One jaw per phase connects a plug-in motor starter to its cabinet's bus at 480 V and 27 A. It slides onto a round vertical bar of 16 to 19 mm, centred 62 mm behind the starter's back plate and up to 1.5 mm off line. We want about 45 N on each side of a 16 mm bar.

A steel spring strip, 14 mm wide, is fixed behind the jaw's root by a central 4 mm rivet, and backs both sides up to 59 mm from the plate.

The housing holds the root between ribs 15.05 and 16.95 mm from the plate, and between cheeks about 30 mm apart. The sides pass through slots 29 mm high that run from 6.4 to 17 mm either side of centre. Leave 2 mm of vertical float. An 8 AWG lead is brazed on 24 mm above the jaw's centre.

Three go into each starter, so 60,000 a year.

Grip matters more here than conductivity. Two blades of 27 × 1.5 mm carry 27 / 81 = 0.33 A/mm², so phosphor bronze can be used for its spring. The narrowest section is the 8 mm tab for the lead, at 27 / 12 = 2.3 A/mm².

The blades stand 13.7 mm apart at the rounded throat, 61 mm out. A 16 mm bar opens them by 2.3 mm and a 19 mm bar by 5.3 mm. The tips flare to a mouth of 25.8 mm; a 19 mm bar that is 1.5 mm off line needs 2 × (9.5 + 1.5) = 22 mm.

Blades 27 mm high in 29 mm slots keep the 2 mm of float. A 4.1 mm hole in the root takes the spring's rivet.

At 60,000 a year a progressive die flares the tips, then folds the blades up with an inside radius of 4.5 mm. The jaw is tin plated.

The model, in build123d:

```python
"""Stab jaw. Z = 0 is the rear face of the starter's back plate; Z points from it toward the bus, and Y points up."""

from itertools import pairwise
from math import copysign
from build123d import *

BLADE_H = 27
BLADE_T = 1.5
JAW_ROOT, JAW_THROAT, JAW_TIP = (13, 16), (7.4, 62), (13.5, 70)  # centre line; grips a round bus bar of 16 to 19
JAW_CHAMFER = 6
JAW_TAB, JAW_TAB_W, JAW_RIVET_HOLE = 24, 8, 4.1


def both_sides(half):
    """The right half of a profile, followed by its mirror image."""
    return [*half, *[(-p[0], *p[1:]) for p in reversed(half)]]


def outline(corners):
    """A polygon; a third number at a corner is its radius."""
    with BuildSketch() as sketch:
        Polygon(*[c[:2] for c in corners], align=None)
        for corner in corners:
            if len(corner) > 2 and corner[2]:
                fillet(sketch.vertices().sort_by_distance((*corner[:2], 0))[0], corner[2])
    return sketch.sketch


def rects(width, height, at=((0, 0),), r=0):
    with BuildSketch() as sketch:
        with Locations(*at):
            RectangleRounded(width, height, r) if r else Rectangle(width, height)
    return sketch.sketch


def field(xs, ys, r=0):
    """A rectangle between two x and two y."""
    return rects(abs(xs[1] - xs[0]), abs(ys[1] - ys[0]), [(sum(xs) / 2, sum(ys) / 2)], r)


def circles(d, at=((0, 0),)):
    with BuildSketch() as sketch:
        with Locations(*at):
            Circle(d / 2)
    return sketch.sketch


def strip(line, t):
    """The section of bent sheet along its centre line; a third number at a bend is its inside radius, else t."""
    points = [Vector(*p[:2]) for p in line]
    normals = [Vector(a.Y - b.Y, b.X - a.X).normalized() for a, b in pairwise(points)]
    faces = {1: [], -1: []}
    for given, point, (before, after) in zip(line, points, pairwise([normals[0], *normals, normals[-1]])):
        radius, turn = given[2] if len(given) > 2 else t, before.cross(after).Z
        for hand, corners in faces.items():
            corner = point + (before + after) * (hand * t / 2 / (1 + before.dot(after)))
            corners.append((corner.X, corner.Y, 0 if abs(turn) < 1e-9 else radius + t * (turn * hand < 0)))
    return outline(faces[1] + faces[-1][::-1])


def pad(sketch, span, plane=Plane.XY, draft=0, mode=Mode.ADD):
    """Extrudes a sketch between two heights over a plane; with draft it narrows toward the second."""
    height = span[1] - span[0]
    solids = extrude(sketch, amount=abs(height), dir=(0, 0, 1), mode=Mode.PRIVATE).solids()
    if draft:
        solids = [solid.draft(solid.faces().filter_by(Plane.XY, reverse=True), Plane.XY, draft) for solid in solids]
    place = plane.offset(span[0]).location
    add([place * (solid if height > 0 else solid.mirror(Plane.XY)) for solid in solids], mode=mode)


def cut(sketch, span, plane=Plane.XY, draft=0):
    pad(sketch, span, plane, draft, Mode.SUBTRACT)


def pad_y(sketch, span, draft=0, mode=Mode.ADD):
    """A sketch in x and z, extruded along y."""
    pad(sketch, (-span[0], -span[1]), Plane.XZ, draft, mode)


FORE = (0, 1, 0)

half = BLADE_H / 2
with BuildPart() as jaw:
    pad_y(strip(both_sides([JAW_TIP, (*JAW_THROAT, 4), (*JAW_ROOT, 3 * BLADE_T)]), BLADE_T), (-half, half))
    for s in (-1, 1):  # chamfered corners, cut square to each flare
        way = Vector(s * (JAW_TIP[0] - JAW_THROAT[0]), 0, JAW_TIP[1] - JAW_THROAT[1])
        flare = Plane((s * JAW_TIP[0], 0, JAW_TIP[1]), x_dir=way, z_dir=way.cross(Vector(FORE)))
        for side in (-half, half):
            cut(outline([(-JAW_CHAMFER, side), (0, side), (0, side - copysign(JAW_CHAMFER, side))]), (-BLADE_T, BLADE_T), flare)
    root = (JAW_ROOT[1] - BLADE_T / 2, JAW_ROOT[1] + BLADE_T / 2)
    pad(field((-JAW_TAB_W / 2, JAW_TAB_W / 2), (0, JAW_TAB), 1), root)  # the lead is brazed to this tab
    cut(circles(JAW_RIVET_HOLE), root)

result = jaw.part
```
